Two lengthwise rails carry a delivery robot's 300 kg deck and pass its weight to the castors. Design one that serves on either side; 600 are needed a year. Measure x from the rail's middle.

- Deck posts, 25 mm across and tapped M10, stand on top at x = ±253. Their cap screws have 16 mm heads and come from below.
- The castors push up at x = ±352, with up to 1,470 N each.
- A suspension spring's seat is welded underneath at x = 135. It has a 6 mm locating pin, 5 mm long, and pushes up with up to 413 N.
- Top face 220 mm and underside 190 mm above the floor, fixed by the cover above and the cross members' notches.
- The shell leaves 812 mm of length.
- Cross members and gussets are welded on.

Between post and castor the rail is bent over a 99 mm arm, so a full castor gives 1,470 x 99 = 146 N m. Standard 40 x 30 x 2 mm box tube in S235 fills the 30 mm of height. With both holes at the post taken out of the section, the stress is about 98 MPa, which leaves more than a factor of two to yield.

The tube is sawn to 810 mm and drilled. At each post the upper wall has an 11 mm hole and the lower wall an 18 mm one. The screw's head passes the lower wall and bears inside the upper one, so tightening it doesn't squeeze the tube. A 6.2 mm hole in the lower wall at x = 135 locates the spring seat for welding. All holes lie on the centre line, so the same rail fits left and right.

The model, in CadQuery:

```python
"""Side rail. Its origin is the middle of the tube, 205 mm above the floor, with z up."""

import cadquery as cq

RAIL_L = 810
RAIL_W = 40
RAIL_H = 30
RAIL_WALL = 2
RAIL_R = 4
ACCESS_D = 18
SPRING_X = 135
SEAT_HOLE = (6.2, 7)
POST_X = 253
CLEAR = {2.5: 2.9, 3: 3.4, 4: 4.5, 5: 5.5, 8: 9, 10: 11}

bore = (
    cq.Workplane("XY")
    .box(RAIL_L, RAIL_W - 2 * RAIL_WALL, RAIL_H - 2 * RAIL_WALL)
    .edges("|X")
    .fillet(RAIL_R - RAIL_WALL)
)
rail = cq.Workplane("XY").box(RAIL_L, RAIL_W, RAIL_H).edges("|X").fillet(RAIL_R).cut(bore)

rail = (
    rail.copyWorkplane(cq.Workplane("XY"))
    .rarray(2 * POST_X, 1, 2, 1)
    .circle(CLEAR[10] / 2)
    .cutBlind(RAIL_H)
    .copyWorkplane(cq.Workplane("XY"))
    .rarray(2 * POST_X, 1, 2, 1)
    .circle(ACCESS_D / 2)
    .cutBlind(-RAIL_H)
)

# it locates the upper spring seat
rail = (
    rail.copyWorkplane(cq.Workplane("XY", origin=(SPRING_X, 0, -RAIL_H / 2)))
    .circle(SEAT_HOLE[0] / 2)
    .cutBlind(SEAT_HOLE[1])
)

result = rail
```
